Inside a breaker handle's hub, this part turns with the lever and works a spring-loaded door slide. Datum: hub axis, angles from the lever's line, sizes in mm.
- The slide's nose points at the axis. The face that stops the lever is flat and in line with the axis, the other slopes at 45° to it, and the tip between them is rounded at 0.8. It lies at -12° with the lever at its padlock position, and moves toward -158° as the lever rises to ON.
- From 3.7° below the padlock position to 4° above it, hold the nose at 27 radius.
- Door open: the nose comes in to 17.5 radius, and the part must stop the lever 43° up. The nose then pushes back with 2.6 kN at about 19 radius.
- Door shut: the nose stays at 22.5, give or take 1.5, and must pass freely.
- Mounting: between two plates 3.4 apart, each 2.5 thick with a 5.1 hole at (12, 0). 5.02 rivets cross at (4.6, ±4.6).
- A link swings in the same gap, on a pin at (2.7, 11.7).
- 10,000 a year.

Stopping the lever 43° up puts the shoulder at -55°. It ends at 20.5 mm radius: 3 mm of overlap with the nose when the door is open, and 0.5 mm of clearance when a shut door sags its worst. The 27 mm lobe runs from 2° to -16°, and a curved ramp joins the two.

The profile would be slow to machine, so I press and sinter it in steel and harden it. The peg is pressed in one piece with the plate, 8.2 mm long, and reaches into both side plates. With the rivet at (4.6, -4.6) it stops the cam from turning. About 1.9 kN on each end gives 97 MPa of shear.

The shoulder's root is the weak place. Ramp and shoulder would meet at 13.5 mm radius, but the corner is narrow, and a 2 mm fillet fills it out to 16.5 mm. On the shoulder the fillet ends at 18.4 mm and the rounding of the nose's tip at 18.3 mm, so the two just touch, with nothing to spare. A nose that comes in 0.2 mm deeper meets the fillet first, and stops the lever about 0.1° early, which does no harm. I estimate 910 MPa there against a handbook strength of 1,450, to be proved on samples.

The model, in CadQuery:

```python
"""Cam. One rivet and its peg hold it between the side plates. Turned over, it would foul the link's pin, so it cannot go in the wrong way up."""

from math import cos, radians, sin
import cadquery as cq

RIVET_X = 4.6
RIVET_Y = 4.6
RIVETS = [(RIVET_X, -RIVET_Y), (RIVET_X, RIVET_Y)]
PEG_X = 12
PEG_D = 5
PEG_L = 8.2
PEG_HOLE = 5.1
CAM_T, CAM_RIM, LOBE_R, LAND_R = 3.4, 4.3, 27, 20.5
LOBE_START, LOBE_END, SHOULDER, LAND_END = 2, -16, -55, -93
CAM_ROOT, CAM_ROOT_R = 13.5, 2  # ramp and shoulder would meet at this radius; the wide fillet between them ends where the slide's nose starts to bear


def polar(r, angle):
    return r * cos(radians(angle)), r * sin(radians(angle))


def cam_plate():
    """The lobe frees the door with the lever right down; the shoulder stops the lever while the door is open."""
    root, back = polar(CAM_ROOT, SHOULDER), RIVET_X - CAM_RIM
    upright = cq.selectors.ParallelDirSelector(cq.Vector(0, 0, 1))
    root_edge = cq.selectors.NearestToPointSelector((*root, 0))
    return (
        cq.Workplane("XY")
        .moveTo(*polar(LOBE_R, LOBE_START))
        .threePointArc(polar(LOBE_R, (LOBE_START + LOBE_END) / 2), polar(LOBE_R, LOBE_END))
        .threePointArc(polar((LOBE_R + CAM_ROOT) / 2, (LOBE_END + SHOULDER) / 2), root)
        .lineTo(*polar(LAND_R, SHOULDER))
        .threePointArc(polar(LAND_R, (SHOULDER + LAND_END) / 2), polar(LAND_R, LAND_END))
        .lineTo(back, -RIVET_Y)
        .lineTo(back + 2, 0)
        .lineTo(PEG_X - PEG_D, 0)
        .lineTo(PEG_X - 2, PEG_D)
        .close()
        .extrude(CAM_T / 2, both=True)
        .edges(upright - root_edge)
        .fillet(0.5)
        .edges(root_edge)
        .fillet(CAM_ROOT_R)
        .faces(">Z")
        .workplane(origin=(*RIVETS[0], 0))
        .hole(PEG_HOLE)
    )


peg = cq.Workplane("XY").cylinder(PEG_L, PEG_D / 2).translate((PEG_X, 0, 0))

result = cam_plate().union(peg)
```
